This is the earthed outer skin of a 15 kV elbow connector. The datum is where the head's axis (x) crosses the leg's (z).

- Insulation inside: 57 mm across at x = -38, narrowing to 52.5 at x = 29; 46 in the leg, down to z = -91. From there to the mouths it narrows inside the spigots. It is injected from above. Live rubber lies within it.
- The mouths, at x = -50 and z = -103, take cemented spigots, 58.6 mm (head) and 47.6 mm (leg) across, 12 long.
- A steel eye plate, primed to bond to the rubber, is moulded in: flange 44 × 3 from x = 31; ring 10 thick and 35 high, to x = 55, with a 12.5 × 18 hole from x = 37.5. The mould holds it by bare steel round the hole.
- A 5 mm ball-ended screw presses on the ring's back, on the head's axis.
- A test cap grips a 28 mm round at z = -67, ending at x = 38. A test electrode, 21 mm across at most, comes out through this round in insulation and must not touch the skin, or a detector would read a live elbow as dead.
- The plate pulls with 2224 N and twists with 14 N m.
- It must conduct, and survive handling and flooding.
- 20,000 a year.

The skin must conduct and also take knocks, so it is conductive EPDM, injected over the eye plate, with a wall of about 3 mm on head and leg. Straight bores let the cores strip out.

The back wall is 7 mm thick, which puts 2 mm of rubber on each side of the flange. Over the flange's 44 mm circle, 2224 N is about 1.5 MPa. Rubber covers the ring by 2 mm on its sides and 1 mm on its edge. The hole in the rubber is 14.5 × 20 mm, so a 1 mm ledge of steel stays bare for the mould and the hook. A dimple lets the screw through to the steel.

Inside, the edge between head and leg is rounded to 3 mm, because it faces live rubber. The spigots sit in rebates 0.8 mm deep, so they do not step into the insulation. The test cap's round is bored to 24 mm, which leaves at least 1.5 mm of insulation between the skin and the 21 mm electrode.

The insulation enters through an 8 mm port in a stub on top. The stub leans by 24°, but the port is upright, so its core pin draws straight. One side of the head has a raised name pad.

CAD program (build123d, mm):

```python
"""Shield."""

from functools import cache
from build123d import *

WALL, BACK_WALL = 3, 7
HEAD_D, BACK_D, BACK_X, BACK_R = 63, 58.5, 36, 10
SEAM_X = -50
LEG_D, SHOULDER_Z, BLEND_R = 52, -103, 3
SPIGOT, SPIGOT_LIP = 12, 0.8  # laps of cuff and cable entry, flush in the shield's bores and vulcanised in with conductive cement
PAD_X, PAD_L, PAD_H, PAD_RISE = -22, 38, 21, 1
STUB_TILT, STUB_L, STUB_D, FLANGE_D, FLANGE_T = 24, 41.5, 17, 21, 1.5
PORT_X, PORT_D, PORT_R = 15.5, 8, 1.5  # upright in the leaning stub, so that its pin draws straight
HEAD_BORE, LEG_BORE = HEAD_D - 2 * WALL, LEG_D - 2 * WALL
EYE_END, EYE_H, EYE_T, EYE_CLIP, EYE_ROOT_R = 56, 37, 14, 7.5, 2
HOLE_X, HOLE_END, HOLE_H, HOLE_R = 36.5, 51, 20, 9.5
PLATE_T, PLATE_COVER, LEDGE = 10, 1, 1  # the ledge of bare steel takes the hook, and the mould grips it
ANCHOR_X, ANCHOR_T, ANCHOR_D = 31, 3, 44  # flange in the back wall
ANCHOR_HOLE, ANCHOR_CIRCLE, ANCHOR_STEP = 6, 31, 40  # rubber keys through it
DIMPLE_D, DIMPLE_R, DIMPLE_DEPTH = 6, 2.5, 2.2  # seat for the screw of the hold-down bail
TEST_Z, COLLAR_D, COLLAR_X = -67, 28, 38
COLLAR_BORE, COLLAR_R = 24, 2
STUB = Plane.XY.rotated((0, STUB_TILT, 0))
TEST = Plane.YZ.shift_origin((0, 0, TEST_Z))


def outline(*corners):
    """A flat outline; a third number rounds that corner."""
    with BuildSketch() as sketch:
        Polygon(*[c[:2] for c in corners], align=None)
        for x, y, radius in (c for c in corners if len(c) == 3):
            fillet(sketch.vertices().sort_by_distance((x, y, 0))[0], radius)
    return sketch.sketch


def revolved(axis, *corners):
    """An outline in x and z, turned about the axis."""
    with BuildPart() as part:
        with BuildSketch(Plane.XZ):
            add(outline(*corners))
        revolve(axis=axis)
    return part.part


def head(grow=0):
    return revolved(Axis.X, (SEAM_X, 0), (BACK_X, 0), (BACK_X, BACK_D / 2 + grow, BACK_R), (SEAM_X, HEAD_D / 2 + grow))


def head_room():
    back = BACK_X - BACK_WALL
    return revolved(Axis.X, (SEAM_X, 0), (back, 0), (back, BACK_D / 2 - WALL, BACK_R - WALL),
                    (SEAM_X + SPIGOT, HEAD_BORE / 2), (SEAM_X, HEAD_BORE / 2))


@cache
def room():
    """All that the shield encloses: head, leg, injection port and test point. The edges between them face the live insert and are rounded."""
    with BuildPart() as part:
        add(head_room())
        with BuildSketch():
            Circle(LEG_BORE / 2)
        extrude(amount=SHOULDER_Z)
        fillet(part.edges(Select.NEW), BLEND_R)
        with BuildSketch(), Locations((PORT_X, 0)):
            Circle(PORT_D / 2)
        extrude(amount=STUB_L)
        fillet(part.edges(Select.NEW), PORT_R)
        with BuildSketch(TEST):
            Circle(COLLAR_BORE / 2)
        extrude(amount=COLLAR_X)
        fillet(part.edges(Select.NEW), COLLAR_R)
        split(bisect_by=STUB.offset(STUB_L), keep=Keep.BOTTOM)
    return part.part


def rebates():
    """The seats of the cuff's and the cable entry's spigots."""
    with BuildPart() as part:
        with BuildSketch(Plane.YZ.offset(SEAM_X)):
            Circle(HEAD_BORE / 2 + SPIGOT_LIP)
        with BuildSketch(Plane.XY.offset(SHOULDER_Z)):
            Circle(LEG_BORE / 2 + SPIGOT_LIP)
        extrude(amount=SPIGOT)
    return part.part


def eye_outline(start, inset):
    end, top = EYE_END - inset, EYE_H / 2 - inset
    return outline((start, -top), (end - EYE_CLIP, -top, 1.5), (end, EYE_CLIP - top, 1.5),
                   (end, top - EYE_CLIP, 1.5), (end - EYE_CLIP, top, 1.5), (start, top))


def hook_hole(inset=0):
    """D-shaped, for the hook of an operating stick."""
    start, end, top = HOLE_X + inset, HOLE_END - inset, HOLE_H / 2 - inset
    with BuildPart() as part:
        with BuildSketch(Plane.XZ):
            add(outline((start, -top, 3 - inset), (end, -top, HOLE_R - inset), (end, top, HOLE_R - inset), (start, top, 3 - inset)))
        extrude(amount=EYE_T, both=True)
    return part.part


def dimple():
    bottom = EYE_END - DIMPLE_DEPTH
    return revolved(Axis.X, (bottom, 0), (bottom, DIMPLE_D / 2, DIMPLE_R), (EYE_END + 1, DIMPLE_D / 2), (EYE_END + 1, 0))


ANCHOR = Plane.YZ.offset(ANCHOR_X)
ANCHOR_HOLES = [place for side in (0, 180) for place in PolarLocations(ANCHOR_CIRCLE / 2, 3, side - ANCHOR_STEP, 3 * ANCHOR_STEP)]


def make_eye_plate():
    """A ring on a pierced flange, which spreads pull and twist over the whole back of the head."""
    with BuildPart() as part:
        with BuildSketch(ANCHOR):
            Circle(ANCHOR_D / 2)
        extrude(amount=ANCHOR_T)
        fillet(part.edges().filter_by(GeomType.CIRCLE), 1.4)
        with BuildSketch(Plane.XZ):
            add(eye_outline(ANCHOR_X + 1, PLATE_COVER))
        extrude(amount=PLATE_T / 2, both=True)
        fillet(part.edges(Select.NEW), 1.5)
        with BuildSketch(ANCHOR), Locations(ANCHOR_HOLES):
            Circle(ANCHOR_HOLE / 2)
        extrude(amount=ANCHOR_T, mode=Mode.SUBTRACT)
        add([hook_hole(LEDGE), dimple()], mode=Mode.SUBTRACT)
    return part.part


@cache
def shield_body():
    """The shield's outside, with the eye still solid."""
    with BuildPart() as part:
        add(head())
        with BuildSketch():
            Circle(LEG_D / 2)
        extrude(amount=SHOULDER_Z)
        fillet(part.edges(Select.NEW), BLEND_R)
        # Name pad
        with BuildSketch(Plane.XZ, mode=Mode.PRIVATE) as pad:
            with Locations((PAD_X, 0)):
                RectangleRounded(PAD_L, PAD_H, 3)
        add(extrude(pad.sketch, HEAD_D, mode=Mode.PRIVATE) & head(PAD_RISE))
        # Injection stub with its flange
        under = STUB_L - FLANGE_T
        add(STUB * revolved(Axis.Z, (0, 0), (STUB_D / 2, 0), (STUB_D / 2, under, 1.5), (FLANGE_D / 2, under), (FLANGE_D / 2, STUB_L, 0.5), (0, STUB_L)))
        # Test point collar
        with BuildSketch(TEST):
            Circle(COLLAR_D / 2)
        extrude(amount=COLLAR_X)
        fillet(part.edges(Select.NEW), 1.5)
        # Pulling eye
        with BuildSketch(Plane.XZ):
            add(eye_outline(BACK_X - BACK_WALL, 0))
        extrude(amount=EYE_T / 2, both=True)
        fillet(part.edges(Select.NEW), EYE_ROOT_R)
    return part.part


with BuildPart() as part:
    add(shield_body())
    for taken in (room(), rebates(), hook_hole(), dimple(), make_eye_plate()):
        add(taken, mode=Mode.SUBTRACT)

result = part.part
```
